The single upright of an operating table stands between floor and top and must hardly lean, because robot arms on the top work to fractions of a millimetre. It reaches from 12 mm to 752 mm above the floor, where a steel plate of 400 by 480 mm lies on it and is bolted to the top's beams 222 mm either side of the middle and up to 175 mm along; at the bottom, two rails 120 mm high run along its sides to the feet. A patient of 1,500 N may lie with the centre of weight 320 mm along from the post, on top of about 1,000 N of table and arms, and four posts a year are enough.

Stiffness settles this part, not strength. The patient bends the post with 1,500 × 0.32 = 480 N m. A 100 mm square tube with a 4 mm wall would stand that, but it would lean by 0.7 mm for every metre along the top.

I take a rectangular steel tube of 270 by 250 mm with a 4 mm wall. It leans by about 0.04 mm per metre under the same load, and the bending stress is only 1.4 MPa. Its size also brings its walls closer to the bolts of the plate above, which shortens the plate's overhang.

S235 welds easily to the plate and to the rails, which lie flat against its sides. Tube of this size and wall isn't a stock section, so the post is folded from 4 mm sheet: two channels, 270 mm wide with legs of 125 mm, are butt-welded along the middle of the 250 mm sides, clear of the rails. The post itself is a plain length of 740 mm, sawn square at both ends, with no holes. It is painted after welding.

CAD program (CadQuery, mm):

```python
"""Table post. z = 0 is its lower end, 12 mm above the floor; x runs along the table."""

import cadquery as cq

SHOULDER_HEIGHT = 1000
BAND_TOP = -240
BEAM_BOTTOM = SHOULDER_HEIGHT + BAND_TOP
POST = (270, 250)
POST_WALL = 4
YOKE = (400, 480, 8)
RUBBER_FOOT = (45, 12)
POST_H = BEAM_BOTTOM - YOKE[2] - RUBBER_FOOT[1]


def make_box_tube(width, height, wall, length):
    bore = (
        cq.Workplane("XY")
        .rect(width - 2 * wall, height - 2 * wall)
        .extrude(length)
        .edges("|Z")
        .fillet(wall)
    )
    return (
        cq.Workplane("XY")
        .rect(width, height)
        .extrude(length)
        .edges("|Z")
        .fillet(2 * wall)
        .cut(bore)
    )


result = make_box_tube(*POST, POST_WALL, POST_H)
```
